A strapping head of about 52 kg must float up and down by 12 mm as it settles on a coil. Design the upright guide that it slides on.

- Datum: the top face of a fixed steel bracket, 45 mm thick, with a vertical bore of 29.97 mm right through. The guide is held here permanently and must not work its way down.
- The head's sliding block is 140 mm high. At rest its top is 57 mm below the datum; it rises 12 mm from there.
- A lined bush of 30 mm bore and 20 mm length sits in each end of the block. Both bushes must stay fully guided.
- A separate stop carries the head's weight. The guide takes its tilting moment, up to 60 N m.
- It makes one short stroke per strap, in steel dust, with no regular greasing.

Twenty are needed each year.

The moment, not the weight, loads this guide: 60 N m on a 30 mm bar is 60,000 / 2,650 = 23 MPa. Strength is ample. The bushes fix the diameter, and the bar's stiffness keeps the head from tilting.

I turn it from quenched and tempered 42CrMo4, then grind the two working lengths. The upper 45 mm is ground to 30.00 mm, a 0.03 mm press fit in the bracket. Below that the journal is 29.96 mm, so the bushes have 0.04 mm to slide in. The smaller journal also passes the bracket's bore before the press fit begins.

A collar of 34 mm diameter and 4 mm thickness lies on the bracket. It sets the depth when the guide is pressed in from above, and stops it from creeping down. Below the collar the guide is 198 mm long. The resting block's underside lies 57 + 140 = 197 mm below the datum, and the full journal reaches just as far; the last 1 mm is the end chamfer. A guide that ended level with the block would leave the last 1 mm of the lower bush hanging over that chamfer. The block only rises from there, so both bushes always stay fully on the journal.

CAD program (CadQuery, mm):

```python
"""Head pillar. Origin under its collar, on the bracket's top face; +z points down in use."""

import cadquery as cq

LEAD_IN = 0.5
HEAD_FLOAT = 12
HEAD_BRACKET = 45
PILLAR_D = 30
PILLAR_PLAY = 0.04
PILLAR_COLLAR = 34
PILLAR_COLLAR_T = 4
HEAD_SLIDE_L = 140

PILLAR_L = HEAD_BRACKET + HEAD_FLOAT + HEAD_SLIDE_L + 1  # the end chamfer lies below the resting block's lower bush

seat, journal, collar = PILLAR_D / 2, (PILLAR_D - PILLAR_PLAY) / 2, PILLAR_COLLAR / 2
pillar = (
    cq.Workplane("XZ")
    .polyline([(0, -PILLAR_COLLAR_T), (collar - LEAD_IN, -PILLAR_COLLAR_T), (collar, LEAD_IN - PILLAR_COLLAR_T), (collar, 0), (seat, 0), (seat, HEAD_BRACKET),
               (journal, HEAD_BRACKET), (journal, PILLAR_L - 1), (journal - 1, PILLAR_L), (0, PILLAR_L)])
    .close()
    .revolve(360, (0, 0), (0, 1))
)

result = pillar
```
